- Covers the servo motor that sticks out of a robot's shoulder.
- Datum: the shoulder's machined face, on the motor's axis; heights run outward.
- Face: a ring from 168 to about 190 mm diameter, with four M4 threads on a 179 mm circle at 45 degrees.
- Motor: within 130 mm diameter up to 77 mm high, then an encoder within 71 mm diameter up to 110 mm.
- Two plugs leave the encoder sideways, to the rear, centred 89 mm high and 15 mm either side of the axis. They are 21 and 15 mm in diameter.
- The cover must come off with both plugs connected.
- It swings with the arm at up to 210 degrees/s, in cutting dust.
- Yearly need: 60.

The cover follows the motor in steps: 190 mm across at the face, 146 mm at 26 mm height, 140 mm at 84 mm, then tapering to 80 mm at the end, 120 mm out. With a 3.5 mm wall that leaves about 2 mm round the motor body and 6.5 mm behind the encoder. The 3.5 mm are measured square to the axis; the slope just above the rim is 2.3 mm thick.

The plugs decide the rear side. A slot 58 mm wide runs from the rim to 103 mm height, 3.5 mm past the larger plug. Because it is open at the rim, the cover slides straight off over connected plugs.

The screws sit in wells, on 8 mm of material near the rim, so a long key reaches them from outside. The outer edges above the rim are rounded to 6 mm.

Wells, thin wall and cone come out in one piece when it is printed from PA12 powder, and 60 a year would not repay a mould. It is painted after printing.

The model, in CadQuery:

```python
"""Shoulder cover. The shoulder's machined face lies at x = -30, heights run from it toward -X, and the rear is +Y."""

import cadquery as cq

FACE_X = -30
SHOULDER_MOTOR_AT = 33

# the motor's lengths behind its face, and its two sockets
stator, brake, behind = 112, 28, 12
pitch, plug = 30, 21

# M4 screws: clearance, counterbore, and the grip under their heads
circle, grip = 179, 8
clearance, counterbore = 4.5, 8.5

profile = [(190, 0), (188, 8), (146, 26), (140, 84), (96, 112), (80, 120)]
wall, length = 3.5, profile[-1][1]


def spin(profile):
    """Revolves a profile of (diameter, height) about the cover's axis."""
    points = [(0, profile[0][1]), *profile, (0, profile[-1][1])]
    return (
        cq.Workplane("XY", origin=(FACE_X, 0, 0))
        .polyline([(-h, d / 2) for d, h in points])
        .close()
        .revolve(360, (0, 0), (1, 0))
    )


def pins(height, d, depth):
    """Cylinders at the screws, from this height on toward -X."""
    plane = cq.Plane(origin=(FACE_X - height, 0, 0), xDir=(0, 1, 0), normal=(-1, 0, 0))
    return cq.Workplane(plane).polarArray(circle / 2, 45, 360, 4).circle(d / 2).extrude(depth)


room = spin(
    [(d - 2 * wall, min(h, length - wall)) for d, h in profile[:-1]]
    + [(profile[-1][0] - 2 * wall - 2, length - wall)]
).cut(pins(0, 14, length))

reach = FACE_X - SHOULDER_MOTOR_AT + stator + brake + behind + plug / 2 + 3.5
opening = (
    cq.Workplane("XZ", origin=(FACE_X, 0, 0))
    .rect(2 * reach, pitch + plug + 7)
    .extrude(-110)
    .edges("|Y")
    .fillet(6)
)

cover = (
    spin(profile)
    .edges("%CIRCLE")
    .filter(lambda e: e.Center().x < FACE_X - 10)
    .fillet(6)
    .cut(room)
    .cut(pins(0, clearance, grip))
    .cut(pins(grip, counterbore, length))
    .cut(opening)
)

result = cover
```
